In a robot's wrist, a mitre gear drives the reducer that spins the tool. This shaft joins the two. Measure from the reducer's front face, rearward:

- Reducer input: 22 mm keyed bore, from a web at 14 to its end at 63. An M6 screw pulls through the web.
- Ball bearing 6206 (30 × 62 × 16), from 123 to 139. Its inner ring turns, and its outer ring can slide.
- Mitre gear: 22 mm keyed bore, from 139.5 to 168, with a 0.5 mm shim in front of it. Its teeth act at 168, on a 20.8 mm radius. An M6 screw and washer hold it.
- Keys 6 × 6 × 20.
- Torque 28 N m peak, both ways, up to 2,700 rpm, in grease.

Make 300 a year.

The gear overhangs its bearing, so bending matters more than torque. The tooth force is 28 / 0.0208 = 1350 N. At the keyway's end next to the bearing, 26 mm from the teeth, it makes 35 N m, or 56 MPa on the 18.5 mm that the keyway leaves. Heat-treated 42CrMo4 bears that in reverse bending.

The shaft runs from 14 to 167.5 and is turned from bar, with its seats ground. Its middle is 28 mm thick. A collar, 36 across and 6 long, ends at 123 and backs the bearing. The bearing's seat is as long as its ring, so one end screw clamps gear and shim against the step at 139, not against the ring, and the shim's thickness sets where the gear stands. The press fit alone holds the ring, which is enough, as the outer ring slides and takes no thrust.

A grinding wheel would leave the corner at the foot of that step rounded, which would hold the shim off the step. So the 22 mm seat has a relief groove there, 2 wide and 0.3 deep, from 139 to 141. Bending makes 41 MPa in it, less than at the keyway.

The bearing's seat is 0.016 mm oversize for a press fit, as its ring turns. Both 22 mm seats are 0.02 under size and slide. The shaft ends half a millimetre inside the gear, so that the washer clamps. Keyways are centred at 44 and 152.

The part in OpenSCAD (millimetres):

```openscad
// Bevel shaft.

$fn = 96;
eps = 0.01;

LEAD_IN = 0.8;  // chamfer on the shaft's two ends
PLAY = 0.04;

// The shaft's diameter and its DIN 6885 A key
KEY_SHAFT = 22;
KEY_WIDTH = 6;
KEY_HEIGHT = 6;
KEY_LENGTH = 20;
KEY_SUNK = 3.5;  // depth of the keyway in the shaft
KEY_SCREW = 6;  // thread in the shaft's end
PITCH = 1;
TAP_DRILL = 5;

NIP = 0.5;  // a shaft ends so far inside its hub, so that the washer clamps
RELIEF = [2, 0.3];  // the grinding wheel's groove at the foot of the shim's step: width, depth

BEARING_BORE = 30;
BEARING_WIDTH = 16;
BEARING_TIGHT = 0.016;  // the interference of the bearing's ring that turns, m5

REDUCER_LENGTH = 64;
INPUT_WEB_END = 14;
MITRE_BACK = 50;
MITRE_FRONT = 21;
CARRIER_6 = 189;
CROSS_KEY_AT = 37;

HUB_SEAT = KEY_SHAFT - PLAY / 2;
BEVEL_BEARING_AT = CARRIER_6 - MITRE_BACK - BEARING_WIDTH;

start = INPUT_WEB_END;
end = CARRIER_6 - MITRE_FRONT - NIP;
// each step's diameter and end
steps = [
    [HUB_SEAT, REDUCER_LENGTH],
    [28, BEVEL_BEARING_AT - 6],
    [36, BEVEL_BEARING_AT],
    [BEARING_BORE + BEARING_TIGHT, CARRIER_6 - MITRE_BACK],
    [HUB_SEAT - 2 * RELIEF[1], CARRIER_6 - MITRE_BACK + RELIEF[0]],
    [HUB_SEAT, end]
];
// the middles of the keys
keys = [44, CARRIER_6 - CROSS_KEY_AT];

// The steps as one turned piece, with both ends chamfered.
module turned_shaft() {
    last = len(steps) - 1;
    rotate_extrude()
        polygon(concat(
            [[0, start],
             [steps[0][0] / 2 - LEAD_IN, start],
             [steps[0][0] / 2, start + LEAD_IN],
             [steps[0][0] / 2, steps[0][1]]],
            [for (k = [1 : last - 1], high = [steps[k - 1][1], steps[k][1]])
                [steps[k][0] / 2, high]],
            [[steps[last][0] / 2, steps[last - 1][1]],
             [steps[last][0] / 2, end - LEAD_IN],
             [steps[last][0] / 2 - LEAD_IN, end],
             [0, end]]
        ));
}

// A tapped hole from z = 0 toward +z, with the drill's point at its foot.
module end_thread() {
    thread = 2 * KEY_SCREW + 4;
    depth = thread + ceil(3 * PITCH);
    rotate_extrude()
        polygon([
            [0, -eps],
            [KEY_SCREW / 2, -eps],
            [KEY_SCREW / 2, thread],
            [TAP_DRILL / 2, thread],
            [TAP_DRILL / 2, depth],
            [0, depth + 0.3 * TAP_DRILL]
        ]);
}

// A round-ended keyway on the shaft's +x side.
module shaft_keyway(at) {
    run = (KEY_LENGTH - KEY_WIDTH) / 2;
    hull()
        for (z = [at - run, at + run])
            translate([KEY_SHAFT / 2 - KEY_SUNK, 0, z])
                rotate([0, 90, 0])
                    cylinder(d = KEY_WIDTH, h = KEY_HEIGHT);
}

difference() {
    turned_shaft();

    translate([0, 0, start])
        end_thread();
    translate([0, 0, end])
        mirror([0, 0, 1])
            end_thread();

    for (at = keys)
        shaft_keyway(at);
}
```
